A 12 V actuator with 50 mm of stroke stops itself by two limit switches inside its tube. This board carries them; its copper pattern and small components are a separate task. Heights count from the tube's lower end.

- Two facing grooves 0.95 mm wide hold the edges. Their floors are 11.4 mm apart, their lips 7.2 mm in front and 9 mm behind. The tube slides down over the board and gives it 107.5 mm of length.
- Each switch is 12.8 mm long, with three 0.9 mm pins in line at 5.08 mm. Its button lies 2.5 mm below the middle pin.
- With the rod in, the cam's flat spans 16.4 to 17.6 mm. A switch trips when the flat is 1.45 mm short of its button.
- The cam presses each switch with 3 N.
- Three leads, AWG22 at most, arrive from below and carry up to 5 A.
- -20 to 60 °C; 50,000 a year.

The switch positions set the stroke, so I start there. With the rod in, the lower button must sit at 16.4 - 1.45 = 14.95 mm, which puts the middle pin at 17.45 mm. With the rod out, the flat's upper edge is at 67.6 mm, so the upper button sits at 69.05 mm and its middle pin at 71.55 mm.

The board is 0.8 mm FR4, etched and drilled. It insulates, takes solder, and slides in the 0.95 mm grooves with 0.15 mm to spare. At 10.6 mm wide it has 0.4 mm of play at each side. Pushed fully to one side, its other edge still rests on 0.4 mm of the rear lip, so the cam cannot push it out of the groove.

It is 107.3 mm long, 0.2 mm less than the room. The two upper corners are cut off by 1.5 mm, to lead the tube on. Holes of 1.15 mm take the 0.9 mm pins. The three lead holes are at 7.6 mm, clear of the lower switch, whose body starts at 11 mm.

The model, in FreeCAD:

```python
"""Switch strip, lying flat: x is the height above the tube's lower end, and the switches stand on the face at z = STRIP_T."""

from math import radians, tan
import FreeCAD as App
import Part
from FreeCAD import Vector

STROKE = 50
CLOSED = 155
GASKET_GAP = 0.8
SEAM_GAP = 0.6
LUG_H = 14
Z_LUG_HOLE = 7
COVER_H = 12.9
BASE_H = 5.5
PAD_H = 1.7
Z_BASE = LUG_H + COVER_H + SEAM_GAP
Z_DECK = Z_BASE + BASE_H
TUBE_L = 107.5
Z_TUBE = Z_DECK + PAD_H + GASKET_GAP
ROD_L = 107.5
ROD_TIP = 7.5
Z_ROD = Z_LUG_HOLE + CLOSED + ROD_TIP - ROD_L
STRIP_X = 17.5
STRIP_T = 0.8
STRIP_W = 10.6
STRIP_L = TUBE_L - 0.2
STRIP_LEAD = 1.5
SWITCH_H = 6.5
SWITCH_PITCH = 5.08
BUTTON_OFF = 2.5
CAM_X = STRIP_X - STRIP_T - SWITCH_H
BED_X = 8
CAM_T = 0.1
CAM_ANGLE = 22
CAM_ROOT = 3.7
CAM_FLAT = 1.2
CAM_RISE, CAM_LEAD = CAM_X - BED_X - CAM_T, 1.45  # a switch trips CAM_LEAD before the flat reaches it
CAM_RAMP = CAM_RISE / tan(radians(CAM_ANGLE))
Z_CAM = Z_ROD - CAM_ROOT - CAM_RAMP
Z_BUTTONS = (Z_CAM - CAM_FLAT - CAM_LEAD, Z_CAM + CAM_LEAD + STROKE)
SWITCH_AT = [z + BUTTON_OFF - Z_TUBE for z in Z_BUTTONS]
SWITCH_PINS = [(k * SWITCH_PITCH, 0) for k in (-1, 0, 1)]
WIRE_PADS, STRIP_HOLE = [(7.6, y) for y in (2.4, 0, -2.4)], 1.15

outline = Part.makePolygon([
    Vector(0, -STRIP_W / 2, 0),
    Vector(STRIP_L - STRIP_LEAD, -STRIP_W / 2, 0),
    Vector(STRIP_L, -STRIP_W / 2 + STRIP_LEAD, 0),
    Vector(STRIP_L, STRIP_W / 2 - STRIP_LEAD, 0),
    Vector(STRIP_L - STRIP_LEAD, STRIP_W / 2, 0),
    Vector(0, STRIP_W / 2, 0),
    Vector(0, -STRIP_W / 2, 0),
])
strip = Part.Face(outline).extrude(Vector(0, 0, STRIP_T))

places = [(at + x, y) for at in SWITCH_AT for x, y in SWITCH_PINS] + WIRE_PADS
strip = strip.cut([Part.makeCylinder(STRIP_HOLE / 2, STRIP_T, Vector(x, y, 0)) for x, y in places])

result = strip
Part.show(result)
```
